Five small gearboxes in a floor robot share the same first reduction, between the motor and the next wheel.

1. It turns freely on a fixed 2 mm steel pin, between two plates 10 mm apart. Measure heights from the motor-side plate. Round the pin this plate has a ring groove for gate marks, 3.8 to 8.6 mm in diameter and about 0.5 mm deep.
2. The motor pinion is 15 mm away: nylon, 12 teeth, module 0.5, profile shift +0.3, with teeth from 0.4 to 4.9 mm. The reduction is 4:1.
3. The next wheel is 21 mm away: nylon, 48 teeth, module 0.7, profile shift −0.3, with teeth from 5.7 to 9.2 mm. The reduction is again 4:1.
4. The motors run at up to 12,000 rpm, and the strongest peaks at 12 mN·m.
5. The case wall is 14 mm from the pin.
6. It is greased for life and should run quietly.

The need is 1.5 million a year.

Two 4:1 meshes on one pin call for a wheel and a pinion in one piece: 48 teeth of module 0.5 and 12 teeth of module 0.7. At this number it is injection moulded. Acetal slides well on steel and runs against nylon on both sides, so no plastic meshes with its own kind.

The pinion is shifted out by 0.3, which thickens its few teeth at the root, and the wheel is shifted in to keep the 15 mm centres. At the motor's peak the pinion carries 12 × 4 / 4.2 = 11.4 N. Over 3.5 mm of face, with a form factor of 0.25, that is about 19 MPa at the root, which acetal bears.

The wheel's face is 3.5 mm wide. A recess 1.65 deep thins its web, so that it shrinks more evenly. A 7.6 mm hub runs on the plate's 3.8 mm land inside the groove and keeps the teeth off the plate. The gates sit on the hub's face, 3 mm from the axis, so that their marks run free in the groove. The length of 9.7 leaves 0.3 mm of end play, and the 2.15 bore runs loosely on the pin.

The part in CadQuery (millimetres):

```python
"""First gear."""

import math
import cadquery as cq

SHIFT, BACKLASH, PINION_Z, GEAR_Z = 0.3, 0.14, 12, 48
MODULES = (0.5, 0.7)
GEAR_L = 9.7
HUB = 7.6


def polar(r, a):
    return r * math.cos(math.radians(a)), r * math.sin(math.radians(a))


def toothed(teeth, module, shift, z0):
    """The outline of an involute spur gear at z0, with a tooth on +x."""
    pitch, pressure = teeth * module / 2, math.radians(20)
    base, tip, root = pitch * math.cos(pressure), pitch + module * (1 + shift), pitch - module * (1.25 - shift)

    def involute(a):
        return math.tan(a) - a

    def half(r):
        return math.degrees(
            (math.pi / 2 + 2 * shift * math.tan(pressure) - BACKLASH / 2) / teeth
            + involute(pressure)
            - involute(math.acos(base / max(r, base)))
        )

    radii = (root, (root + tip) / 2 + 0.1 * module, tip)
    outline = cq.Workplane("XY", origin=(0, 0, z0)).moveTo(*polar(root, -half(root)))
    for k in range(teeth):
        a = 360 * k / teeth
        up = [polar(r, a - half(r)) for r in radii]
        down = [polar(r, a + half(r)) for r in radii[::-1]]
        outline = (
            outline.threePointArc(up[1], up[2])
            .lineTo(*down[0])
            .threePointArc(down[1], down[2])
            .lineTo(*polar(root, a + 360 / teeth - half(root)))
        )
    return outline.close()


gear = toothed(GEAR_Z, MODULES[0], -SHIFT, 0.65).extrude(4.15 - 0.65)
pocket = (
    cq.Workplane("XY", origin=(0, 0, 0.65))
    .circle(MODULES[0] * (GEAR_Z - 9) / 2)
    .circle(HUB / 2)
    .extrude(2.3 - 0.65)
)
hub = cq.Workplane("XY").circle(HUB / 2).extrude(0.65)
pinion = toothed(PINION_Z, MODULES[1], SHIFT, 4.15).extrude(GEAR_L - 4.15)
bore = cq.Workplane("XY").circle(2.15 / 2).extrude(GEAR_L)

result = gear.cut(pocket).union(hub).union(pinion).cut(bore)
```
